- Job: fill two slots in the roof of a toy aircraft's cover so that they look like red lamps. Nothing lights up behind them.
- The roof is a black ABS dome, 0.92 mm thick. From the middle of the dome, the slots lie at x -7.5 and +7.6; each is 10.4 mm long across the aircraft and 2.2 mm wide, with round ends.
- The outside of the roof is 48.4 mm above the floor at the middle, falling to about 47 mm at the front slot and 46 mm at the rear one.
- Beneath the roof there is free room down to 44 mm above the floor at the middle, and down to 40 mm at the slots.
- It must stay in when the aircraft falls 1.5 m, and no glue may show from outside.
- 200,000 aircraft a year, one set of lamps in each.

Two loose bars would each need gluing at their visible edges. I join them with a strap under the roof, so one piece goes in from inside and the cement stays hidden. Clear red polycarbonate looks like a lamp without a light and is tough enough for falls; moulding forms both bars and strap together.

The bars are 10.2 x 2.0 mm, which leaves 0.1 mm all round in the slots. Their tops follow the dome and stand 0.2 mm proud, so a small error in height doesn't leave a sunken lamp.

The strap is 4 mm wide and about 1.2 mm thick at the middle. Its upper face copies the inside of the roof with 0.04 mm left for cement. Between the bars that gives roughly 4 x 13 = 52 mm² of glued area. The underside is the same curve set 1.21 mm lower, so the strap thins a little on the slope, to about 1.0 mm at the rear bar. That is still even enough for moulding.

The model, in build123d:

```python
"""Dome lens."""

import math
from functools import cache
from build123d import *

SKIN = 0.92
DOME_ROWS = [(27.9, 14.7, 14.5, 14.2, 14.5, 18.8, 11.8), (30, 14.6, 14.2, 14.0, 14.4, 18.6, 8.7), (32.4, 14.5, 13.9, 13.8, 14.3, 18.0, 5.7),
             (35, 14.4, 13.6, 13.4, 14.1, 16.9, 3.2), (38, 14.2, 13.1, 12.8, 13.5, 15.2, 1.2), (41, 13.6, 12.2, 11.6, 12.0, 13.0, 0.3),
             (44, 12.0, 10.3, 9.6, 9.7, 10.1, 0), (46.3, 9.0, 7.7, 7.0, 6.9, 7.0, 0), (47.8, 5.2, 4.6, 4.1, 4.0, 4.0, 0), (48.4, 1.5, 1.4, 1.3, 1.3, 1.3, 0)]
FLARE_W = 5.5
DOME_LENS_X, DOME_LENS = (-7.5, 7.6), (10.4, 2.2)
LENS_T, LENS_PROUD = 1.05, 0.2
CEMENT, PLAY = 0.04, 0.1  # the film on a cemented face; the room on each side of a plug


def dome_section(z, nose, front, side, rear, tail, flare, flare_w):
    """A level section of the dome: a smooth curve through its five reaches, drawn out to both sides (along Y), most of all near the dome's foot."""
    reaches, points = (tail, rear, side, front, nose), []
    weights = (0.5, 1, 1, 1, 0.5)
    waves = [weights[n] / 2 * sum(w * r * math.cos(n * k * math.pi / 4) for k, (w, r) in enumerate(zip(weights, reaches))) for n in range(5)]
    for k in range(48):
        a = k * math.pi / 24
        a += 0.15 * math.sin(2 * a)
        r = sum(wave * math.cos(n * a) for n, wave in enumerate(waves))
        x, y = r * math.cos(a), r * math.sin(a)
        points.append(Vector(x, y + math.copysign(flare, y) * math.exp(-abs(x / flare_w) ** 2.6), z))
    return Wire([Edge.make_spline(points, periodic=True, parameters=list(range(49)))])


@cache
def dome(wall=0.0):
    """The dome as a solid; with wall, the room inside it."""
    rows = [(*row[:6], row[3] + row[6]) for row in DOME_ROWS]
    sections = []
    for k, row in enumerate(rows):
        below, above = rows[max(k - 1, 0)], rows[min(k + 1, len(rows) - 1)]
        leans = [(a - b) / (above[0] - below[0]) for a, b in zip(below[1:], above[1:])]
        drop = wall * leans[2] / math.hypot(1, leans[2]) if k else wall * 2
        inner = [r - wall * math.hypot(1, s) + drop * s for r, s in zip(row[1:], leans)]
        if wall and not k:
            inner[5] = row[6] - wall * 2
        sections.append(dome_section(row[0] - drop, *inner[:5], inner[5] - inner[2], FLARE_W - 0.8 * wall))
    return Solid.make_loft(sections)


def dome_lens_bars(play=0.0):
    with BuildPart() as bars:
        with BuildSketch(Plane.XY.offset(41)):
            with Locations(*((x, 0) for x in DOME_LENS_X)):
                SlotOverall(DOME_LENS[0] - 2 * play, DOME_LENS[1] - 2 * play, rotation=90)
        extrude(amount=8)
    return bars.part


@cache
def make_dome_lens():
    """Two light bars on a strap that is cemented under the roof."""
    with BuildPart() as bars:
        add(dome_lens_bars(PLAY))
        add(dome().moved(Pos(0, 0, LENS_PROUD)), mode=Mode.INTERSECT)
    with BuildPart() as strap:
        with BuildSketch(Plane.XY.offset(41)):
            Rectangle(DOME_LENS_X[1] - DOME_LENS_X[0], 4)
        extrude(amount=8)
        add(dome(SKIN).moved(Pos(0, 0, -CEMENT)), mode=Mode.INTERSECT)
    with BuildPart() as lens:
        add([bars.part, strap.part])
        add(dome(SKIN).moved(Pos(0, 0, -LENS_T - 0.2)), mode=Mode.SUBTRACT)
    return lens.part


result = make_dome_lens()
```
